The floating bumper of a robot mower needs a face round its nose. Datum: the deck's top at the middle of its front edge. The deck is 394 wide with 125 mm front corners.

The bumper moves back 12 mm and swings 1.8 degrees. A knock on one corner swings it about the far one of two guides, 110 to each side of the middle and 18 behind the datum. Glued inside the face are a 9 mm lip, 11.4 to 20.4 below the datum, and spring seats 9 across, centred 5.5 above it. The face's two ends run in side channels that keep the bumper level. Their mouths start 107 behind the datum and span 22.5 below to 13.5 above it; their outer walls are 10 outside the deck, and blocks fill them from 123 behind.

Front knocks are usually near 10 N, and 135 N if the mower keeps pushing. Sun and wet grass. Ten a year.

A moulded face is out of reach at ten a year, so I saw a strip from 2.5 mm ASA sheet and bend it hot over a form at both corners. A laser would melt its edges and give off hydrogen cyanide. ASA stands up to sun, and the other parts glue to it.

The strip is 33 mm high, from 21 below the datum to 12 above. That covers lip and spring seats, and leaves 1.5 mm above and below in the channels' 36 mm mouths.

The outer corner radius is 125. The inner face stands 13.5 mm ahead of the deck, so 1.5 remains after the full 12 of travel. At the sides the gap is 3.5.

The ends reach 110 behind the datum. They stop 1 mm short of the blocks when pushed straight in, so I can't make them usefully longer. In channels that start 107 behind the datum they sit only 3 mm inside at rest. That is too little for a knock on one corner: the far end, 203 from the middle, then swings forward (203 - 110) x sin 1.8° = 2.9 mm, and only 0.1 stays in its channel. So I ask the channels' designer to make them 3 mm longer at the front, to start 104 behind the datum, before the face is fitted. The ends then sit 6 mm inside at rest, and 3.1 stays in after such a knock. The face itself is the same for both.

The model, in build123d:

```python
"""Band. The origin is the middle of its outer face, at its lower edge: 16 ahead of the brief's datum and 21 below it. X runs forward, Z up.

BAND_NOSE and BAND_END count from the mower's wheel axle, 451 behind the datum."""

from build123d import *

BAND_NOSE = 467
BAND_HALF = 203
BAND_R = 125
BAND_T = 2.5
BAND_H = 33
BAND_END = 341
UP = (0, 0, 1)


def nose_outline(inset, rear):
    """What the band encloses, so far inside its outer face, from rear on; rear counts from the wheel axle, the outline's own x from the band's front."""
    with BuildSketch() as nose:
        with Locations((-inset, 0)):
            RectangleRounded(BAND_NOSE, 2 * (BAND_HALF - inset), BAND_R - inset, align=(Align.MAX, Align.CENTER))
        split(bisect_by=Plane.YZ.offset(rear - BAND_NOSE))
    return nose.sketch


with BuildPart() as band:
    extrude(nose_outline(0, BAND_END), BAND_H, dir=UP)
    extrude(nose_outline(BAND_T, BAND_END), BAND_H, dir=UP, mode=Mode.SUBTRACT)

result = band.part
```
